A carriage slides on a flat rail, 90 × 10 mm, and wraps round it as a C. You have one side of that C. Datum: x from the middle of the rail's thickness, z from the carriage's bottom.

The edges of a front plate (x −24 to −14) and a rear lip (x 7 to 17), both 270 mm tall, butt against your inside face and are welded to it. Two M8 cone-point set screws at x 0, z 35 and 248 pass through your part, and each pushes its own loose guide strip toward the rail. Outside, two 12 mm lugs are welded on, with undersides at z 10.5 and 106.

At stall, one set screw takes 11 kN. Separately, the lip is pried back by 5.5 kN acting 15 mm in from your inside face, over a 24 mm height. Yearly need: 1,500.

Prying at the corners decides this plate. The lip's 5.5 kN at 15 mm makes 82 N·m, spread over roughly 54 mm of seam. A surface weld would leave the joint's root open, so both long inside edges are bevelled 8 mm deep, the rear one at 45°. The lip's weld then covers 8 of the joint's 10 mm: 82,500 / (54 × 8²/6) = 143 MPa.

The front seam needs a wider bevel. The C is open at the back, so this seam alone holds the set screw's 11 kN. With a bevel like the rear one, that force would act 20 mm from the weld's middle: 220 N·m over roughly 45 mm of seam. That would make 220,000 / (45 × 8²/6) + 11,000 / (45 × 8) = 489 MPa, and S355 yields at 355. So the front bevel is 10 mm wide, still 8 mm deep, and is welded right through, flush inside where the guide strips sit. The lever is then 19 mm, and the stress 209,000 / (45 × 10²/6) + 11,000 / (45 × 10) = 303 MPa.

The plate is S355, 10 mm thick, 41 mm wide and 270 mm tall, so its edges finish flush with the front plate and lip. Ten millimetres gives each M8 set screw eight turns of thread. The threads sit on the rail's mid-plane, with 5 mm of full thickness between the hole and the nearer bevel.

The blank is laser-cut, drilled and tapped, and the bevels are milled. Weld heat comes close to the threads, so they are chased afterwards. Powder coat is masked off them.

CAD program (FreeCAD, mm):

```python
"""Near side, lying flat: its inside face is at z = 0, y runs up from the carriage's bottom, and the middle of the rail's thickness is at x = -35."""

import FreeCAD as App
import Part
from FreeCAD import Vector

COLUMN = 60
RAIL_T = 10
RAIL_X = -(COLUMN + RAIL_T) / 2
CARRIAGE_Z, CARRIAGE_L, PLATE_T = 925, 270, 10
WELD_BEVEL = 8  # depth on the sides' long edges; the front one is as wide as the front plate is thick, to be welded right through
LINER_T = 2
LINER_Z = (960, 1173)
GIB_T = 6
GIB_GAP = 1
GIB_X, LIP_X = RAIL_X - RAIL_T / 2 - LINER_T - GIB_T, RAIL_X + RAIL_T / 2 + LINER_T
FRONT_X, BACK_X = GIB_X - GIB_GAP - PLATE_T, LIP_X + PLATE_T

points = [(FRONT_X + PLATE_T, 0), (BACK_X - WELD_BEVEL, 0), (BACK_X, WELD_BEVEL),
          (BACK_X, PLATE_T), (FRONT_X, PLATE_T), (FRONT_X, WELD_BEVEL)]
profile = Part.makePolygon([Vector(x, 0, z) for x, z in points + points[:1]])
plate = Part.Face(profile).extrude(Vector(0, CARRIAGE_L, 0))
holes = [Part.makeCylinder(4, PLATE_T + 2, Vector(RAIL_X, z - CARRIAGE_Z, -1)) for z in LINER_Z]

result = plate.cut(holes)
Part.show(result)
```
